- Housing between a robot's tool flange and a pneumatic gripper. Datum: flange face and axis; z forward, x up.
- Rear: rests on a bracket at z = 13.5. Four M6 screws on radius 25 at 45° hold it, in steel sleeves 8 mm across that end at z = 16. The bracket has a 4 mm peg at (-16, 0).
- Front: a flat lid at z = 145, 71 x 56 mm, from x = -29 to 42, with four 2.2 mm tapping screws at x = -26.3 and 39.3, y = ±25.3. They reach 6.5 mm in.
- The gripper hangs inside from the lid: 30 x 40 mm, centred at x = -10, back to z = 89. Air fittings 9 mm across leave it upward at y ±7, z 112, and downward at y 0, z 115.
- Load: about 5 N m at the rear, with swings.
- Greenhouse air; 2,000 a year.

A deep cup, open at the lid, lets one core form the whole inside and leaves room for a long key to the M6 screws. It is moulded in glass-filled PBT with 2.5 mm walls. Draft of 0.75° narrows it toward the rear, so it leaves the mould by its mouth.

Near the foot the section is about 52 mm square, and 5 N m bends it with 5,000 / 8,000 = 0.6 MPa. Moulding sets the wall, not strength.

The 2.5 mm foot has four 8.2 mm holes for the sleeves and one of 4.2 for the peg. Columns in the four corners take the lid's screws in 1.7 mm holes, 7.5 deep. The upper wall steps out by 15 mm between z = 93 and 103, so the upper columns start only there. Flat feet at the top of the slope, at z = 103.2, would overhang the inside of the sloping wall by 1.2 mm, and the gaps beneath, up to 0.8 mm high, would lock the core in. So both columns start at z = 102, inside the sloping wall, and are trimmed flush with the shell's outside.

Three 10 mm holes pass the air fittings. They lie across the mould's pull, so they are drilled afterwards, which saves slides. Raised fields on both sides run on to the mouth and don't lock the part in.

The model, in CadQuery:

```python
"""Tool shell."""

import math
import cadquery as cq

TOOL_BOLT_R = 25
TOOL_WALL, TOOL_DRAFT = 2.5, 0.75  # wall, and draft in degrees
LIMITER_HOLE = 8.2
BRACKET_T = 13.5
PEG_X = -16
PEG_HOLE = 4.2
SHELL_W = 56
SHELL_END = 145
SHELL_ROUND = 2.7
LID_PILOT = 1.7
SHELL_LOW, SHELL_MID, SHELL_HIGH, SHELL_RAMP = -29, 27, 42, (93, 103)
CHEEK_T, CHEEK_X, CHEEK_Z, CHIN_X, CHIN_Z = 0.7, 11, 83, 0, 136  # raised fields on both sides: the cheek higher than the gripper, the chin level with it
LID_SCREWS = [(x, side * (SHELL_W / 2 - SHELL_ROUND)) for x in (SHELL_LOW + SHELL_ROUND, SHELL_HIGH - SHELL_ROUND) for side in (1, -1)]
GRIPPER_X = -10
GRIPPER = (30, 40, 56)
PORT_HOLE, PORTS = 10, ((1, 7, 112), (1, -7, 112), (-1, 0, 115))  # side, y, z: open, close, purge


def tan(degrees):
    return math.tan(math.radians(degrees))


def loft(sections):
    return cq.Workplane("XY").placeSketch(*sections).loft(ruled=True)


def shell_outline(inset, high, z):
    """The shell's section at a height, narrowed by the draft toward its foot."""
    inset += (SHELL_END - z) * tan(TOOL_DRAFT)
    return SHELL_LOW + inset, high - inset, SHELL_W / 2 - inset


def shell_body(inset, start, corner):
    sections = []
    for high, z in ((SHELL_MID, start), (SHELL_MID, SHELL_RAMP[0] + inset / 2), (SHELL_HIGH, SHELL_RAMP[1] + inset / 2), (SHELL_HIGH, SHELL_END)):
        x0, x1, y = shell_outline(inset, high, z)
        section = cq.Sketch().rect(x1 - x0, 2 * y).vertices().fillet(corner)
        sections.append(section.moved(cq.Location(cq.Vector((x0 + x1) / 2, 0, z))))
    return sections


def shell_columns():
    """Foot and head of the columns in the corners that take the lid's screws; the upper ones start inside the sloping wall."""
    columns = []
    for end, z in enumerate((BRACKET_T + 1, SHELL_RAMP[1] - 1)):
        for side in (1, -1):
            corners = [(shell_outline(SHELL_ROUND + 0.2, SHELL_HIGH, h), h) for h in (z, SHELL_END)]
            columns.append([
                cq.Sketch().circle(SHELL_ROUND - 0.3).moved(cq.Location(cq.Vector(corner[end], side * corner[2], h)))
                for corner, h in corners
            ])
    return columns


def shell_fields():
    """Sections of the raised fields on both sides; the cheek grows out of the wall, the chin starts with a step, and both run on to the mouth."""
    def strip(side, x0, x1, z, proud):
        y = shell_outline(0, SHELL_HIGH, z)[2]
        section = cq.Sketch().rect(x1 - x0 - (SHELL_W - 2 * y), 1 + proud)
        return section.moved(cq.Location(cq.Vector((x0 + x1) / 2, side * (y + (proud - 1) / 2), z)))

    low, mid, high = SHELL_LOW + SHELL_ROUND + 1, SHELL_MID - SHELL_ROUND - 1, SHELL_HIGH - SHELL_ROUND - 1
    cheek = [(CHEEK_X, mid, CHEEK_Z, -0.1), (CHEEK_X, mid, SHELL_RAMP[0], CHEEK_T), (CHEEK_X, high, SHELL_RAMP[1], CHEEK_T), (CHEEK_X, high, SHELL_END, CHEEK_T)]
    chin = [(low, CHIN_X, CHIN_Z, CHEEK_T), (low, CHIN_X, SHELL_END, CHEEK_T)]
    return [[strip(side, *row) for row in rows] for side in (1, -1) for rows in (cheek, chin)]


def port_place(side, y, z):
    return cq.Plane(origin=(GRIPPER_X + side * GRIPPER[0] / 2, y, z), xDir=(0, 0, 1), normal=(side, 0, 0))


def shell_moulding():
    # The columns are cut from the core, so none of them can stand out through the sloping wall
    core = loft(shell_body(TOOL_WALL, BRACKET_T + TOOL_WALL, 0.8))
    for sections in shell_columns():
        core = core.cut(loft(sections))
    moulding = loft(shell_body(0, BRACKET_T, SHELL_ROUND)).cut(core)
    for sections in shell_fields():
        moulding = moulding.union(loft(sections))
    pilots = cq.Workplane("XY", origin=(0, 0, SHELL_END)).pushPoints(LID_SCREWS).circle(LID_PILOT / 2).extrude(-7.5)
    return moulding.cut(pilots)


floor = cq.Workplane("XY", origin=(0, 0, BRACKET_T))
part = (
    shell_moulding()
    .cut(floor.polarArray(TOOL_BOLT_R, 45, 360, 4).circle(LIMITER_HOLE / 2).extrude(TOOL_WALL))
    .cut(cq.Workplane("XY", origin=(PEG_X, 0, BRACKET_T)).circle(PEG_HOLE / 2).extrude(TOOL_WALL))
)
for port in PORTS:
    part = part.cut(cq.Workplane(port_place(*port)).circle(PORT_HOLE / 2).extrude(50))

result = part
```
